Design the ring that fingers turn to focus an eyepiece. Datum: a shoulder on the barrel, rearward positive, with the ring fully in. From there it turns 324° and moves 7.2 mm rearward.

- Barrel: 28 mm outside up to the shoulder, then a 25.7 mm neck to 20.5 mm. The shoulder is the ring's inward stop.
- Lens carrier: 17.92 mm seat from 20.8 to 24.8 mm, with a step in front of it. Three M2 × 4 set screws, in your ring, bite into a groove of 17.32 mm diameter at 22.8 mm.
- Eye sleeve: 28 mm bore, 30.8 mm outside; its front end clamps your ring at 15.5 mm, and its inner web starts at 25.1 mm. It must be able to slide over the screws.

Torque is up to 2 N·m, with wet or gloved fingers finding the ring by touch. Make 500 a year.

Fingers must find it by touch, so a straight knurl 4 mm wide stands at 31.2 mm diameter, just above the 30.8 mm band behind it. It has 120 teeth, 0.35 mm deep, at 0.82 mm pitch. A shallow notch separates knurl and band.

The front is a skirt of 26 mm bore, 0.15 mm clear of the neck all round. It is 20.8 mm deep, so the front face meets the shoulder while 0.3 mm remains at the neck's end. That face is 1 mm wide.

Behind the skirt the bore closes to 18 mm on the carrier. The thick wall there takes three tapped holes at 120°, and the 4 mm screws sink below the 27.9 mm spigot, so the sleeve slides over them. The skirt's thinnest wall, 0.95 mm, lies under the sleeve.

I turn it from 6061-T6, knurl it, drill and tap it, and anodise it black with the holes plugged.

The model, in CadQuery:

```python
"""Dioptre ring."""

import cadquery as cq

EDGE, SEAM = 0.3, 0.2  # edge breaks
GRUB_D = 2
STROKE_IN, STROKE_OUT = 4.6, 2.6  # from 0 dioptres
STROKE = STROKE_IN + STROKE_OUT
FOCUS_L = 7
BARREL_D = 28
SHOULDER_Z = 40.5
SKIRT_BORE = 26  # the neck lies under the dioptre ring's skirt
NUT_Z = 40
LIP_Z = NUT_Z + FOCUS_L + STROKE  # the carrier's outer stop
MOVING_CORD = 1.5
MOVING_SEAL_BORE = 19.5
PURGE_Z = LIP_Z + 1.8
BARREL_SEAL_GROOVE = (MOVING_SEAL_BORE + 2 * MOVING_CORD, PURGE_Z + 2, 2)
BARREL_L = BARREL_SEAL_GROOVE[1] + 3
KNURL_D, KNURL_FROM, KNURL_TO = 31.2, 2.7, 6.7
KNURL_TEETH, KNURL_DEPTH = 120, 0.35  # straight, 90 degree V teeth
NOTCH_D, NOTCH_Z, BAND_D, BAND_FROM, BAND_TO = 29.8, 7.4, 30.8, 8, 15.5
SLEEVE_BORE, RING_BORE, SKIRT_L = 28, 18, BARREL_L - SHOULDER_Z + EDGE
RING_L, RING_SPIGOT_D = SKIRT_L + 4, SLEEVE_BORE - 0.1
RING_SCREW_Z = SKIRT_L + 2
RING_SCREW_ANGLES = (0, 120, 240)
RING_FRONT_OUT = [(BARREL_D, 0), (KNURL_D, KNURL_FROM), (KNURL_D, KNURL_TO)]
RING_NOTCH = [(NOTCH_D, NOTCH_Z), (BAND_D, BAND_FROM)]
RING_REAR_OUT = [(BAND_D, BAND_TO - SEAM), (BAND_D - 2 * SEAM, BAND_TO), (RING_SPIGOT_D, BAND_TO),
                 (RING_SPIGOT_D, RING_L - SEAM), (RING_SPIGOT_D - 2 * SEAM, RING_L)]
RING_IN = [(SKIRT_BORE, 0), (SKIRT_BORE, SKIRT_L), (RING_BORE + 2 * SEAM, SKIRT_L), (RING_BORE, SKIRT_L + SEAM),
           (RING_BORE, RING_L)]


def section(outside, inside):
    """Half section of a turned piece."""
    return cq.Workplane("XZ").polyline([(d / 2, z) for d, z in outside + inside[::-1]]).close()


ring = section(RING_FRONT_OUT + RING_NOTCH + RING_REAR_OUT, RING_IN).revolve(360, (0, 0, 0), (0, 1, 0))

knurl = (
    cq.Workplane("XY")
    .polarArray(KNURL_D / 2, 0, 360, KNURL_TEETH)
    .polygon(4, 2 * KNURL_DEPTH)
    .extrude(NOTCH_Z)
)
ring = ring.cut(knurl)

screw_hole = cq.Workplane("YZ", origin=(0, 0, RING_SCREW_Z)).circle(GRUB_D / 2).extrude(RING_SPIGOT_D)
for angle in RING_SCREW_ANGLES:
    ring = ring.cut(screw_hole.rotate((0, 0, 0), (0, 0, 1), angle))

result = ring
```
